Feed belts, 88 mm wide and 3 mm thick, creep down a seedling tray in small steps. Each runs round two rollers on 16 mm steel shafts. A shaft's axis lies 27 mm below the tray's bed, and the belt should lie on the level of that bed; when the shaft turns by 29°, the belt has to advance about 14.5 mm. The slot for the belt in the bed is 94 mm wide. At worst a roller passes on 0.8 N m, wet and muddy, and it must not slip on its shaft. With 24 in a machine, 48,000 are used a year, so seconds of work on each one matter.

With 24 rollers in a machine, the cheapest fastening is none at all. A thick rubber tube that is stretched on to the shaft holds itself and grips the belt as well. I use natural rubber, 54 mm outside, which brings the belt's underside level with the bed; a 29° turn moves the belt's middle by 0.506 × 28.5 = 14.4 mm.

The bore is 15.2 mm, so the shaft stretches it by 5 %. I estimate 0.09 MPa of grip: over π × 16 × 92 mm² and with a friction of 0.5, that holds 1.7 N m, twice the need. It is to be tested wet.

A length of 92 mm leaves 2 mm beside the belt at each edge and 1 mm to each side of the slot. The rollers are simply sawn from long tube, without a mould.

The part in build123d (millimetres):

```python
"""Belt roller."""

import math
from functools import cache, wraps
from types import SimpleNamespace
from build123d import *

O = Vector(0, 0, 0)
PITCH = {4: 0.7, 5: 0.8, 6: 1, 8: 1.25, 10: 1.5, 12: 1.75, 16: 2}  # metric coarse


def sin(degrees):
    return math.sin(math.radians(degrees))


def tan(degrees):
    return math.tan(math.radians(degrees))


class Sizes(SimpleNamespace):
    def __deepcopy__(self, memo):
        return self


def noted(part, like=None, **sizes):
    """Keeps with a piece the sizes that its programs are written from."""
    part.sizes = Sizes(**{**(vars(like.sizes) if like else {}), **sizes})
    return part


def drill(holes):
    """Takes the holes out of the piece that is being built."""
    tools = []
    for h in holes:
        tools.append(Solid.make_cylinder(h.d / 2, h.depth, Plane(h.at, z_dir=h.way)))
        if h.kind == "blind":
            tools.append(Solid.make_cylinder((h.d - PITCH[h.d]) / 2, 2 * PITCH[h.d], Plane(h.at + h.way * h.depth, z_dir=h.way)))
    if tools:
        add(tools, mode=Mode.SUBTRACT)


def outline(points):
    """A flat face through corners (x, y) or (x, y, radius)."""
    edges, ends = [], []
    for k, p in enumerate(points):
        a, b, c = (Vector(q[0], q[1]) for q in (points[k - 1], p, points[(k + 1) % len(points)]))
        u, v, r = (a - b).normalized(), (c - b).normalized(), p[2] if len(p) > 2 else 0
        half = math.degrees(math.acos(max(-1, min(1, u.dot(v))))) / 2
        ends.append((b + u * (r / tan(half)), b + v * (r / tan(half))) if r else (b, b))
        if r:
            edges.append(Edge.make_three_point_arc(ends[-1][0], b + (u + v).normalized() * (r / sin(half) - r), ends[-1][1]))
    edges += [Edge.make_line(a[1], b[0]) for a, b in zip(ends, ends[1:] + ends[:1]) if (a[1] - b[0]).length > 1e-6]
    face = Face(Wire(edges))
    return face if face.normal_at().Z > 0 else -face


def oblong(x0, y0, x1, y1, r=0):
    return outline([(x0, y0, r), (x1, y0, r), (x1, y1, r), (x0, y1, r)])


def sawn(section, length, holes=(), mitres=(0, 0)):
    """Stock from z = 0 to length; a mitre moves its cut along z with x."""
    kind, more = section["type"], 0 if mitres == (0, 0) else section.get("w", section.get("d"))
    with BuildPart() as p:
        with BuildSketch(Plane.XY.offset(-more)):
            if kind in ("round", "tube"):
                Circle(section["d"] / 2)
            elif kind == "hex":
                RegularPolygon(section["af"] / 2, 6, major_radius=False)
            elif kind == "polygon":
                add(outline(section["outline"]))
            else:
                add(oblong(-section["w"] / 2, -section["h"] / 2, section["w"] / 2, section["h"] / 2, section["r"]))
            if kind == "tube":
                Circle(section["d"] / 2 - section["wall"], mode=Mode.SUBTRACT)
            if kind == "box":
                RectangleRounded(section["w"] - 2 * section["wall"], section["h"] - 2 * section["wall"], section["r"] - section["wall"], mode=Mode.SUBTRACT)
        extrude(amount=length + 2 * more)
        if more:
            split(bisect_by=Plane(O, z_dir=(-tan(mitres[0]), 0, 1)), keep=Keep.TOP)
            split(bisect_by=Plane((0, 0, length), z_dir=(-tan(mitres[1]), 0, 1)), keep=Keep.BOTTOM)
        drill(holes)
    return noted(p.part, stock=section, length=length, mitres=mitres, holes=holes)


def tube(d, wall):
    return {"type": "tube", "d": d, "wall": wall}


def piece(make, entry):
    make = wraps(make)(cache(make))
    make.title = " ".join(w.upper() if w[0] == "m" and w[1:2].isdigit() and i else w for i, w in enumerate(make.__name__[5:].split("_"))).replace("X", "x")
    make.title = make.title[0].upper() + make.title[1:]
    make.entry = entry
    return make


def made(material, finish, **more):
    return lambda make: piece(make, {"folder": make.__name__[5:], "material": material, "finish": finish, **more})


ROLLER_D = 54
BELT_WIDE = 88


@made("rubber NR", "black rubber")
def make_belt_roller():
    """Its bore is stretched by a twentieth on the shaft."""
    return sawn(tube(ROLLER_D, ROLLER_D / 2 - 7.6), BELT_WIDE + 4)


result = make_belt_roller()
```
